Inside a survey drone's pod, of which 60 are built a year, a floor carries the fuel tank and the video recorder. With x aft from the nose, y from the centre line and z up from the ground, it rests on two 8 × 8 mm spruce strips centred on y ±58 with their tops at z 233, passes a bulkhead at x 580 to 583 and ends at a frame at x 905, and the pod's sides leave it about 86 mm each way. The tank spans x 642 to 892, stands on a flat underside from x 664 to 870 and out to y ±48, and presses with 490 N in a hard landing; the recorder has M3 screws at x 461.5 and 566.5 on the centre line, and a 17 mm antenna hangs below it at x 514.

The floor is one laser-cut sheet of 4 mm birch plywood, 453 × 140 mm, glued along both spruce strips. The glue matters: between the bulkhead and the rear frame each strip spans 322 mm and takes 245 N over the 206 mm of the tank's flat, or 13.1 N m. Alone, an 8 × 8 strip would see 154 MPa and break. With the 28 mm band of floor above it, the stress is about 53 MPa, against roughly 60 MPa for clear spruce: a thin margin, which a knot would use up, so both strips must be picked free of knots and straight in the grain.

Three windows of 88 × 84 mm save weight under the tank. They stop at y ±42, so the tank's flat still bears on the floor beside them.

Two 4.2 mm holes take T-nuts for the recorder, and a 22 mm hole clears the antenna by 2.5 mm all round.

The part in CadQuery (millimetres):

```python
"""Floor. x and y are the drone's; z = 0 is the underside, 233 above the ground."""

import cadquery as cq

THIN_PLY = 4
BOOM_FRAME_X = 905
FLOOR_X = 452
FLOOR_HALF = 70
T_NUT_HOLE = 4.2
COMPUTER = (96, 84, 42)
COMPUTER_AT = (514, 0)
VIDEO_ANTENNA = (17, 28)  # diameter, and length under the computer
EAR = 4.5


def ears(at, size, along):
    """Where the two screws of a box stand; along is 0 or 1."""
    reach = size[0] / 2 + EAR
    return [(at[0] + way * reach * (1 - along), at[1] + way * reach * along) for way in (-1, 1)]


windows = (
    cq.Workplane("XY")
    .pushPoints([(x, 0) for x in (640, 744, 848)])
    .rect(88, 84)
    .extrude(THIN_PLY)
    .edges("|Z")
    .fillet(20)
)

floor = (
    cq.Workplane("XY")
    .moveTo((FLOOR_X + BOOM_FRAME_X) / 2, 0)
    .rect(BOOM_FRAME_X - FLOOR_X, 2 * FLOOR_HALF)
    .pushPoints(ears(COMPUTER_AT, COMPUTER, 0))
    .circle(T_NUT_HOLE / 2)
    .pushPoints([COMPUTER_AT])
    .circle((VIDEO_ANTENNA[0] + 5) / 2)
    .extrude(THIN_PLY)
    .cut(windows)
)

result = floor
```
